A camera looks up at a convex mirror, and this part holds the two apart while leaving the view open all round. Measured from its lower end, it stands on a 50 mm flange with a spigot 46.3 mm across and 13 mm high. At its upper end, 89 mm up, it carries a lid with a 50 mm rim and a spigot of the same diameter, 9 mm long. Both spigots have M3 threads on the left and right, 4.5 mm from the tube's ends. The tube must keep mirror and lens in line, and come off by hand for focusing once its screws are out. A hand may press on the lid with 100 N. It is used indoors, and 20 are needed a year.

Clear view and low volume point to stock acrylic tube, sawn to length and faced at both ends. The standard size of 50 × 2 mm matches the flange and rim.

Its 46 mm bore would not pass the 46.3 mm spigots, and stock bores are not accurate enough to align a mirror. Both ends are therefore bored to 46.4 mm, 13.4 mm deep, which leaves 0.1 mm of play and a wall of 1.8 mm. That ring has 273 mm², so 100 N gives under 0.4 MPa.

The upper bore runs 4.4 mm below the lid's spigot, into the upper part of the mirror's view. Boring leaves acrylic matt, so this band is polished clear afterwards, and at both ends, as either may be on top.

Both ends are alike, so the tube fits either way up. Two 3.4 mm holes at each end, drilled in a jig, take the M3 screws. The end edges are broken by 0.4 mm, which also leads the tube over its spigots.

The model, in CadQuery:

```python
"""Tube."""

import cadquery as cq

LEAD = 0.4  # lead-in and edge break
CLEAR = {2: 2.2, 2.2: 2.4, 2.5: 2.8, 2.9: 3.2, 3: 3.4, 4: 4.5}  # clearance holes
TUBE_D, TUBE_WALL, TUBE_L, TUBE_SCREW = 50, 2, 89, 4.5  # the screws from each end
TUBE_SEAT_D, TUBE_SEAT_L = 46.4, 13.4  # bored in each end

screws = (
    cq.Workplane("YZ")
    .pushPoints([(0, z) for z in (TUBE_SCREW, TUBE_L - TUBE_SCREW)])
    .circle(CLEAR[3] / 2)
    .extrude(TUBE_D, both=True)
)

tube = (
    cq.Workplane("XY")
    .circle(TUBE_D / 2)
    .circle(TUBE_D / 2 - TUBE_WALL)
    .extrude(TUBE_L)
    .faces(">Z")
    .workplane(origin=(0, 0, TUBE_L))
    .circle(TUBE_SEAT_D / 2)
    .cutBlind(-TUBE_SEAT_L)
    .faces("<Z")
    .workplane(origin=(0, 0, 0))
    .circle(TUBE_SEAT_D / 2)
    .cutBlind(-TUBE_SEAT_L)
    .faces("<Z or >Z")
    .edges()
    .chamfer(LEAD)
    .cut(screws)
)

result = tube
```
